A cabinet on a robot's mast has a screwed lid that must keep out dripping water and dust, also after repeated opening. The seal belongs to the lid.

- Datum: the cabinet's centre.
- The cabinet's front edge is a plain sheet edge 1.5 mm wide. Its outline is 230 x 400 mm outside, with 14 mm corner radii.
- The lid's rim surrounds that edge. Inside the rim there is room for 232 x 402 mm.
- Four pillars carry the lid, 101 mm to each side and 186 mm up and down, hexagonal, 10 mm across flats. They stop it 4 mm in front of the edge.
- M4 screws at the pillars must close the lid without bending it.

Forty are needed a year.

A narrow sheet edge seals best by sinking into something soft. Closed-cell foam, 6 mm thick, is squeezed to the 4 mm that the pillars leave. That is a third of its thickness, firm enough to seal and soft enough for four screws. Because the pillars set the gap, nobody can crush the foam.

The frame is cut in one piece from self-adhesive sheet, so it has no joints to leak and stays on the lid.

Outside it measures 231.4 x 401.4 mm and drops into the rim with 0.3 mm to spare all round. The band is 6.7 mm wide, much more than the 1.5 mm edge, for the sake of glue area. Its inner corners have an 8 mm radius about the pillars' centres, which clears their corners by 2 mm.

The part in CadQuery (millimetres):

```python
"""Lid gasket, centred on the cabinet in y and z. The cabinet's edge meets its face at x = 0; the face at x = -6 is glued to the lid."""

import cadquery as cq

CABINET_W = 230
CABINET_H = 400
CABINET_R = 14
LID_FOAM = 6


def cabinet_face(grow, t):
    return (
        cq.Workplane("YZ")
        .rect(CABINET_W + 2 * grow, CABINET_H + 2 * grow)
        .extrude(-t)
        .edges("|X")
        .fillet(CABINET_R + grow)
    )


def make_lid_gasket():
    return cabinet_face(0.7, LID_FOAM).cut(cabinet_face(-6, LID_FOAM))


result = make_lid_gasket()
```
